We need the roof of a machine cabinet's front half. It is welded on a bent 2 mm sheet wall, 420 mm wide, whose outline runs from 230 mm in front of a lifting column's axis to 287 mm behind it, with 80 mm radii at the front corners. The column, 150 mm wide and reaching 100 mm either way along, moves up and down through the roof. Wall and roof are slid on together from the front when the column already stands.

A bellows frame, 215 x 240 mm, sits round the column with M4 screws at ±102 mm across and ±85 mm along. M12 lifting eyes come through at ±108 mm, 219 mm behind the axis, and M4 threads in the frame below wait at ±162 mm, 275 mm behind. A separate 2 mm infill, 187 mm wide and screwed to the frame, closes the roof from 108 mm behind the axis to its rear edge. 150 a year.

Since the roof arrives from the front with the column in place, its opening cannot be a closed window. It is a slot 188 mm wide, open to the rear, which starts 108 mm in front of the axis. That clears the column by 19 mm at the sides and 8 mm in front, and the bellows frame still covers the slot's edges there.

The sheet is 2 mm DC01, the same thickness as the wall, so the two weld evenly, and its outline is flush with the wall. The bellows screws go into pressed-in clinch nuts, as 2 mm of sheet holds too little thread. The eyes get 15 mm holes, and two plain holes take the screws into the frame.

It is laser-cut flat. Too large to tumble, it has its free edges broken by hand with a brush. The weld edges, below at the front and sides, stay square. To break only the upper edges would leave the lower ones along the slot and the rear sharp, and a hand meets them when the roof is slid on. They are free too, and are broken by 0.3 mm as well.

The model, in CadQuery:

```python
"""Shell top."""

import cadquery as cq

SIDES = (1, -1)
EDGE_BREAK = 0.3  # on cut edges that a hand meets
CAB_W, CAB_FRONT, CAB_SEAM, CAB_REAR, CAB_R = 420, -230, 287, 620, 80
SHEET = 2
SEAM_SCREW_Y = 275
SLOT_W = 188
SLOT_Y = 108
TOP_SCREWS = [(s * 162, SEAM_SCREW_Y) for s in SIDES]
EYE_Y = 219
LIFT_RAIL_X = 108
CLEARANCE = {3: 3.4, 4: 4.5, 5: 5.5, 6: 6.6, 8: 9, 10: 11, 12: 13.5}
CLINCH_HOLE = {3: 4.2, 4: 5.4}


def corners(x, y):
    return [(s * x, k * y) for s in SIDES for k in SIDES]


BELLOWS_SCREWS = corners(102, 85)
CAB_X = CAB_W / 2

slot = (
    cq.Workplane("XY", origin=(0, -SLOT_Y, 0))
    .box(SLOT_W, CAB_REAR + SLOT_Y, SHEET, centered=(True, False, False))
    .edges("|Z")
    .fillet(3)
)

top = (
    cq.Workplane("XY", origin=(0, CAB_FRONT, 0))
    .box(CAB_W, CAB_SEAM - CAB_FRONT, SHEET, centered=(True, False, False))
    .edges("|Z and <Y")
    .fillet(CAB_R)
    .cut(slot)
)

# Round holes stay square, so the edges are broken before drilling
top = top.faces(">Z").edges().chamfer(EDGE_BREAK)
# Below, only the front and the sides are welded to the wall; the slot's and the rear's edges are free, and are broken too
top = (
    top.faces("<Z")
    .edges()
    .filter(lambda e: abs(e.Center().x) < CAB_X - SHEET and e.Center().y > -SLOT_Y - SHEET)
    .chamfer(EDGE_BREAK)
)

top = (
    top.faces(">Z")
    .workplane(origin=(0, 0, SHEET))
    # frame
    .pushPoints(TOP_SCREWS)
    .hole(CLEARANCE[4])
    # lifting eyes
    .pushPoints([(s * LIFT_RAIL_X, EYE_Y) for s in SIDES])
    .hole(15)
    # bellows, with self-clinching nuts
    .pushPoints(BELLOWS_SCREWS)
    .hole(CLINCH_HOLE[4])
)

result = top
```
